- Datum: centre of the joint with an aluminium cable barrel, axis along the cable.
- Job: carries current and pull from that barrel to a flat copper busbar.
- Barrel side: a solid round aluminium end, 21 mm across, bonded over its whole face. The rim is trimmed on a lathe afterwards, so keep 4 mm along the axis clear all round.
- Busbar: its face is parallel to the axis and 17.5 mm from it.
- Bolt: M12, square to the bar, 28 mm along from the datum, with up to 33 kN of clamp through a 29 mm washer.
- Room: 38 mm wide, 60 mm along the axis.
- Current: 400 A steady, 22.6 kA for 1 s.
- Pull on the axis: 500 N with no lasting bend; 9.6 kN once in test, where bending is allowed but not breaking.
- Damp air, -40 to 100 °C.
- Quantity: 50,000 a year.

Clamp and current both point to ETP copper. Under the washer the pressure averages 63 MPa, just inside soft copper's 70.

The fault sets the thickness. At about 143 A/mm² for one second, a 25 mm wide root 6 mm thick is too small, and 7 mm passes at 131. With the pull 14 mm off the plate's middle, 500 N gives about 38 MPa. At 9.6 kN the crank will open, which the brief allows.

Milling this cranked shape from a block would turn about three quarters of the copper into chips. At 50,000 a year I forge it, with 3° draft. Only the contact face, hole, neck, heel and joint face are cut.

The neck stays round for 4 mm so the trimming tool passes. The heel slopes with the head's face, keeping the crank about 7 mm thick; its 150 A/mm² is 5% over the 143, so the crank as drawn is too small, like the 6 mm root. Head and heel must widen from about 22 mm to the root's 25; that adds some 14 mm² and brings it to about 137, still to be tested. The 30 mm eye leaves 29.2 mm flat for the washer.

The part in CadQuery (millimetres):

```python
"""Palm. Copper palm, cranked off a solid neck; origin in the middle of the weld face."""

from math import cos, radians, sin, tan
import cadquery as cq

NECK_D = 21
EYE_D = 30
EYE_Z = 28  # the head and its blend stay outside the eye: a DIN 6796 M12 conical washer, 29 across, lies flat
BOLT_HOLE_D = 13  # standard lug hole for an M12 stud
HOLE_CHAMFER = 0.3
ROOT_W = 25
PALM_T = 7  # behind the neck, the crank between head and palm is as thick
HEAD_Z = 12  # where the sloping face meets the palm
HEAD_SLOPE = 11
CROWN_W = 23
CROWN_R = 3.5
EAR_DROP = 3.5  # the palm runs on below the sloping face at both sides of the head
EAR_R = 0.8
HEEL_W = 22.2  # the crank behind the neck is as wide as the head
HEEL_R = 8  # as forged; cutting the heel and the contact face leaves a shorter round
BLEND_R = 1
EDGE_R = 0.4
FORGE_DRAFT = 3  # on the rim and the head's sides
FORGE_STOCK = 1  # on the contact face and under the heel; the neck and joint face are drawn without their stock
NECK_R = NECK_D / 2
SEAT_Y = NECK_R  # the washer's seat is level with the back of the neck
PALM_L = EYE_Z + EYE_D / 2
EAR_Z = HEAD_Z - EAR_DROP
HEEL_Z = HEAD_Z - PALM_T  # the neck is turned round up to here, for the weld's flash and the tools that take it off
CRANK = cq.Plane(
    origin=(0, SEAT_Y, HEAD_Z),
    xDir=(1, 0, 0),
    normal=(0, -cos(radians(HEAD_SLOPE)), -sin(radians(HEAD_SLOPE))),
)  # square to the sloping face


def palm_head():
    """The neck's round front, run back into the palm with draft, under a sloping crown."""
    draft = radians(FORGE_DRAFT)
    side = SEAT_Y + 2 * BLEND_R
    front_x, front_y = NECK_R * cos(draft), -NECK_R * sin(draft)
    back_x, back_y = front_x + side * sin(draft), front_y + side * cos(draft)
    crown = (
        cq.Workplane(CRANK)
        .workplane(offset=-PALM_L)
        .center(0, -HEAD_Z)
        .placeSketch(cq.Sketch().rect(CROWN_W, 2 * HEAD_Z).vertices().fillet(CROWN_R))
        .extrude(2 * PALM_L)
    )
    return (
        cq.Workplane("XY")
        .moveTo(-front_x, front_y)
        .threePointArc((0, -NECK_R), (front_x, front_y))
        .lineTo(back_x, back_y)
        .lineTo(-back_x, back_y)
        .close()
        .extrude(EYE_Z)
        .intersect(crown)
        .edges()
        .filter(lambda e: e.BoundingBox().zmin > BLEND_R and e.Center().y < SEAT_Y)
        .fillet(BLEND_R)
    )


def under_heel(height):
    """The room round the neck, up to the heel, which slopes like the face of the head."""
    rise = (PALM_L - NECK_R) * tan(radians(HEAD_SLOPE))
    section = (
        cq.Sketch()
        .polygon(
            [
                (-NECK_R, -height),
                (-NECK_R, height),
                (-PALM_L, height + rise),
                (-PALM_L, -height),
                (-NECK_R, -height),
            ]
        )
        .vertices(cq.selectors.NearestToPointSelector((-NECK_R, height, 0)))
        .fillet(BLEND_R)
    )
    return cq.Workplane("YZ").placeSketch(section).revolve(360, (0, 0, 0), (0, 1, 0))


def palm_forging():
    """The palm's forged form, with stock on the contact face and under the heel, and no hole."""
    lean = tan(radians(FORGE_DRAFT))
    thickness = PALM_T + FORGE_STOCK
    eye = (
        cq.Workplane("YZ", origin=(0, SEAT_Y, EYE_Z))
        .polyline([(0, 0), (0, -EYE_D / 2), (thickness, -EYE_D / 2 + thickness * lean), (thickness, 0)])
        .close()
        .revolve(360, (0, 0, 0), (-1, 0, 0))
    )
    forging = (
        cq.Workplane("ZX", origin=(0, SEAT_Y, 0))
        .rect(2 * EYE_Z, ROOT_W)
        .extrude(thickness, taper=FORGE_DRAFT)
        .union(eye)
        .faces("<Y")
        .edges()
        .fillet(EDGE_R)
        .union(palm_head())
        .cut(cq.Workplane("XY").rect(2 * PALM_L, 2 * PALM_L).extrude(-PALM_L))
        .edges(cq.selectors.NearestToPointSelector((0, SEAT_Y, HEAD_Z)))
        .fillet(BLEND_R)  # runs on round the head
        .cut(under_heel(HEEL_Z - FORGE_STOCK))
        .faces(">Y")
        .edges("<Z")
        .fillet(HEEL_R)
    )
    # the notch under each ear
    outline = (
        cq.Workplane("XZ", origin=(0, SEAT_Y - BLEND_R, 0))
        .moveTo(HEEL_W / 2, 0)
        .lineTo(HEEL_W / 2, EAR_Z - EAR_R)
        .tangentArcPoint((EAR_R, EAR_R))
        .tangentArcPoint((EAR_R, EAR_R))
        .lineTo(ROOT_W, EYE_Z)
        .lineTo(ROOT_W, 0)
        .close()
    )
    notch = cq.Workplane(
        obj=cq.Solid.extrudeLinear(
            cq.Face.makeFromWires(outline.val()), cq.Vector(-lean, 1, lean) * PALM_L
        )
    )
    return forging.cut(notch).cut(notch.mirror("YZ"))


stock = (
    cq.Workplane("XZ", origin=(0, SEAT_Y + PALM_T, 0))
    .rect(3 * PALM_L, 3 * PALM_L)
    .extrude(-PALM_T)
)
bolt_hole = (
    cq.Workplane("XZ", origin=(0, SEAT_Y, EYE_Z))
    .circle(BOLT_HOLE_D / 2)
    .extrude(-PALM_L)
)
palm = (
    palm_forging()
    .cut(stock)
    .cut(under_heel(HEEL_Z))
    .cut(bolt_hole)
    .edges("%CIRCLE")
    .filter(lambda e: abs(e.radius() - BOLT_HOLE_D / 2) < 1e-3)
    .chamfer(HOLE_CHAMFER)
)

result = palm
```
